- The gripping face of a fibre clamp: it holds the fibre while a joint is pulled.
- It faces a groove running down the middle of a shallow well, 11 x 5 mm with 1.5 mm corners, and must enter that well freely.
- Behind it is a soft foam in a pocket of 10.4 x 4.4 mm in the lid, which presses with about 4 N on 0.25 mm coated fibre and 7 N on 0.9 mm buffer.
- The thinnest fibre stands only 0.12 mm proud of the well's floor.
- The fibre is pulled lengthwise with up to 2.4 N and must not slip or be marked.
- Wiped with alcohol, -10 to 50 °C.
- Two per splicer, 6,000 a year.

Grip without marks calls for rubber. If the pad alone had to hold 2.4 N with 4 N behind it, it would need a friction coefficient of 0.6. The groove's walls carry part of the pull, so I expect it to hold, but it must be tested on coated fibre.

I choose NBR sheet, 2 mm thick. The sheet spreads the foam's push along the fibre, while its face yields enough to meet a fibre that stands only 0.12 mm proud.

The pad is 10 x 4 mm, which leaves 0.5 mm along each side of the well and 0.2 mm in the lid's pocket. Its corners are rounded by 0.6 mm, which leaves 0.33 mm to the well's rounder corners. Being flat, it is cut with a steel-rule die.

The model, in CadQuery:

```python
"""Clamp pad."""

import cadquery as cq

CLAMP_PAD = (10, 4, 2)


def make_sheet(wide, high, thick, r=0.6):
    return (
        cq.Workplane("XY")
        .box(wide, high, thick, centered=(True, True, False))
        .edges("|Z")
        .fillet(r)
    )


result = make_sheet(*CLAMP_PAD)
```
